The undriven end of a pool cleaner's brush roller needs a part that centres it on a fixed 10 mm axle. The roller is a tube of 43 mm bore and 48 mm outside, with two opposite inner keys, 7 mm wide and 1.3 mm high. Rubber rings sit on it right up to its end and must not creep off.

A flanged bush, 13 mm across and 10 mm long with a 17 mm rim 1.5 mm thick, runs on the axle and is pressed in from outside. Its rim seats 5.1 mm inside the tube's end. A 20 mm thrust washer, 2 mm thick, and the 17 mm rim of the next wheel's bush follow it, up to the tube's end. That wheel's web stays 12 mm clear of the tube's end. The roller must fill and drain quickly. Setting the wet machine down puts 50 N on this end. Chlorinated water; 20,000 a year.

This is a cup with a hub in it, injection moulded in acetal, which keeps its size in water.

Its 42.8 mm spigot reaches 17 mm into the tube, so it can't cock, and two slots fit over the keys so that it turns with the roller. A 50 mm rim, 2 mm thick, stops against the tube's end. It stands 1 mm proud of the tube all round and holds back the last rubber ring.

The web is 3 mm thick and sunk 5.1 mm below the tube's end, which makes room for the bush's rim, the washer and the rim of the next wheel's bush. The hub, web included, is 10 mm long with a 12.9 mm bore that narrows slightly, so the bush presses in tight. Under 50 N the bush bears only 0.5 MPa.

Four 6 mm holes through the web let water in and out.

The model, in build123d:

```python
"""Roller plug. z runs outward along the axle from the roller's middle; the tube's end lies at z = 125."""

import math
from build123d import *

WALL = 3
DRAFT = 0.6  # degrees; deep walls, bosses and bores lean by it
FLOOD_D, FLOOD_R, FLOOD_ANGLES = 6, 14.5, (30, 150, 210, 330)  # holes through which rollers and wheels fill and drain
TUBE_D, TUBE_WALL, TUBE_X, KEY_W, KEY_H = 48, 2.5, 125, 7, 1.3
BUSH_D = 13
BUSH_L = 10
PLUG_WEB_X = 119.9
Z = Vector(0, 0, 1)
CUT = Mode.SUBTRACT


def tan(degrees):
    return math.tan(math.radians(degrees))


def polar(r, degrees):
    return r * math.cos(math.radians(degrees)), r * math.sin(math.radians(degrees))


def peg(at, way, d, length, draft=DRAFT):
    """A round boss or hole of diameter d at its start, which narrows along way by the draft."""
    plane = Plane(origin=at, z_dir=way)
    return Solid.make_cone(d / 2, d / 2 - length * tan(draft), length, plane) if draft else Solid.make_cylinder(d / 2, length, plane)


def outline(points, r=0):
    face = Face(Wire.make_polygon([Vector(*p) for p in points]))
    face = face if face.normal_at().Z > 0 else Face(Wire.make_polygon([Vector(*p) for p in points[::-1]]))
    return face.fillet_2d(r, face.vertices()) if r else face


def oblong(x0, x1, y0, y1, r=0):
    return outline([(x0, y0), (x1, y0), (x1, y1), (x0, y1)], r)


def slab(face, start, end, draft=0, plane=Plane.XY):
    """The face, drawn from start to end along the plane's normal; it narrows on the way by the draft."""
    face = face if face.normal_at().Z * (end - start) > 0 else -face
    face, way = face.moved(Pos(0, 0, start)), Z * (end - start)
    solid = Solid.extrude_taper(face, way, draft) if draft else Solid.extrude(face, way)
    return solid.moved(plane.location)


def turned(profile):
    """A solid about z from (radius, z) corners."""
    return Solid.revolve(Face(Wire.make_polygon([(r, 0, z) for r, z in profile])), 360, Axis.Z)


def ring_of(shape, count, start=0):
    return [shape.moved(Rot(0, 0, start + 360 * k / count)) for k in range(count)]


def pair(shape):
    """The shape and its twin, half a turn about z."""
    return ring_of(shape, 2)


def key_ways(start, end):
    """Grooves in a spigot for the roller tube's two keys."""
    bore = TUBE_D / 2 - TUBE_WALL
    return pair(slab(oblong(bore - KEY_H - 0.1, bore + 2, -KEY_W / 2 - 0.15, KEY_W / 2 + 0.15), start, end, -DRAFT))


def flood_holes(start, end):
    return [peg((*polar(FLOOD_R, angle), start), Z, FLOOD_D, end - start, 0) for angle in FLOOD_ANGLES]


r, web = TUBE_D / 2 - TUBE_WALL - 0.1, PLUG_WEB_X
with BuildPart() as plug:
    add(turned([(BUSH_D / 2 - 0.05, web), (r - 3, web), (r - 2.9, TUBE_X + 2.2), (TUBE_D / 2 + 1, TUBE_X + 2.2), (TUBE_D / 2 + 1, TUBE_X + 0.2),
                (r, TUBE_X + 0.2), (r - 0.2, web - 11.2), (r - 1, web - 12), (r - 2.6, web - 12),
                (r - 2.8, web - WALL), (BUSH_D / 2 + 2.8, web - WALL), (BUSH_D / 2 + 2.6, web - BUSH_L),
                (BUSH_D / 2 - 0.05 - BUSH_L * tan(DRAFT), web - BUSH_L)]))
    add([*key_ways(TUBE_X + 0.2, web - 13), *flood_holes(web - WALL, web)], mode=CUT)

result = plug.part
```
